Four supports hold up the removable canopy of a cargo drone and steady the upper edge of its thin side walls.

Heights are measured from the top of the deck on which the support stands:
- The canopy's seat is at 129 mm. An M3 screw enters from above by at least 5 mm, and is undone at every service.
- An M3 × 8 screw comes up through the 1 mm deck, on the same vertical axis.
- The wall's inner face is 4 mm outboard of that axis. An M3 × 8 screw comes through the 0.8 mm wall at 70 mm.

The canopy weighs less than 1.5 kg; at 28 m/s² that is about 10 N per support. 80 are needed a year.

With only 10 N to carry, the threads set the size. I take 8 × 6 mm flat bar in 6061-T6, saw it to 129 mm, and drill and tap it in a jig.

The 8 mm side points at the wall. That puts the outer face exactly 4 mm from the screw axis, flat against the sheet, and gives the wall screw 8 mm of thread for the 7.2 mm that reaches it. The 6 mm side still leaves 1.5 mm of metal beside an M3 thread.

Both ends are drilled 11 mm deep, so the 7 mm of screw from the deck can't bottom. The cross hole at 70 mm is far from both. A round post would meet the wall along a line and could turn as the canopy screw is tightened. Anodising finishes it.

The model, in CadQuery:

```python
"""Canopy post."""

import cadquery as cq

DECK = 1
BAR = 8
POST_T = 6
UPPER = 354  # underside of the deck
UPPER_TOP = UPPER + DECK
CANOPY_SEAT = 484
CANOPY_POST_Z = 425
TAP_DEPTH = 11


def post(length, cross_holes):
    """Flat bar, tapped M3 in its ends and across."""
    bar = (
        cq.Workplane("XY")
        .box(BAR, POST_T, length, centered=(True, True, False))
        .faces("<Z").workplane().hole(3, TAP_DEPTH)
        .faces(">Z").workplane().hole(3, TAP_DEPTH)
    )
    cross = (
        cq.Workplane("YZ")
        .pushPoints([(0, z) for z in cross_holes])
        .circle(1.5)
        .extrude(BAR, both=True)
    )
    return bar.cut(cross)


result = post(CANOPY_SEAT - UPPER_TOP, [CANOPY_POST_Z - UPPER_TOP])
```
